This part holds the main circuit board of a small electric boat above the flat plastic roof of the tunnel between its hulls.

- Board: 78 x 150 x 1.6 mm. From its centre, six holes of 3.2 mm lie at x = ±34 and y = -70, 0 and 70.
- Soldered pins stick out below, so at least 5 mm must stay free under the board.
- Plugs are pushed in by hand, the power plugs along one long edge and the small ones from above.
- The roof must not be pierced, as water runs under it.
- The board must come off for repair from above.
- Damp air and some vibration.
- 200 a year.

Six supports, a thin base and no holes in the roof: at 200 a year I print this in PA12 and need no mould.

The base has the board's outline, 78 x 150 mm, and is 2 mm thick. It is bonded to the roof. Two windows of 56 x 58 mm save powder and leave bands about 11 mm wide, which are enough to glue.

A post stands under each hole, 8.5 mm high, so 6.5 mm stays free between base and board. The middle pair stops the board from bending when a plug is pushed in. Posts taper from 8 to 7 mm across and have 2.3 mm pilot holes for 2.9 x 9.5 mm tapping screws. Through the board, a screw goes 7.9 mm deep and stops 0.6 mm short of the roof.

The part in FreeCAD (millimetres):

```python
"""Board tray."""

import FreeCAD as App
import Part
from FreeCAD import Vector

PILOT = 2.3
BOARD = (78, 150)
BOARD_HOLES = [(x, y) for x in (-34, 34) for y in (-70, 0, 70)]
BOARD_POST = 8.5
THICKNESS = 2


def rounded_plate(length, width, radius, y=0):
    """Plate centred on (0, y), with rounded vertical edges."""
    plate = Part.makeBox(length, width, THICKNESS, Vector(-length / 2, y - width / 2, 0))
    corners = [e for e in plate.Edges if e.BoundBox.ZLength > THICKNESS / 2]
    return plate.makeFillet(radius, corners)


tray = rounded_plate(*BOARD, 5)
pitch = BOARD[1] / 2 - 5
windows = [
    rounded_plate(BOARD[0] - 22, BOARD[1] / 2 - 17, 6, y)
    for y in (-pitch / 2, pitch / 2)
]
tray = tray.cut(windows)

posts = [Part.makeCone(4, 3.5, BOARD_POST, Vector(x, y, 0)) for x, y in BOARD_HOLES]
pilots = [Part.makeCylinder(PILOT / 2, BOARD_POST, Vector(x, y, 0)) for x, y in BOARD_HOLES]
tray = tray.multiFuse(posts).removeSplitter().cut(pilots)

result = tray
Part.show(result)
```
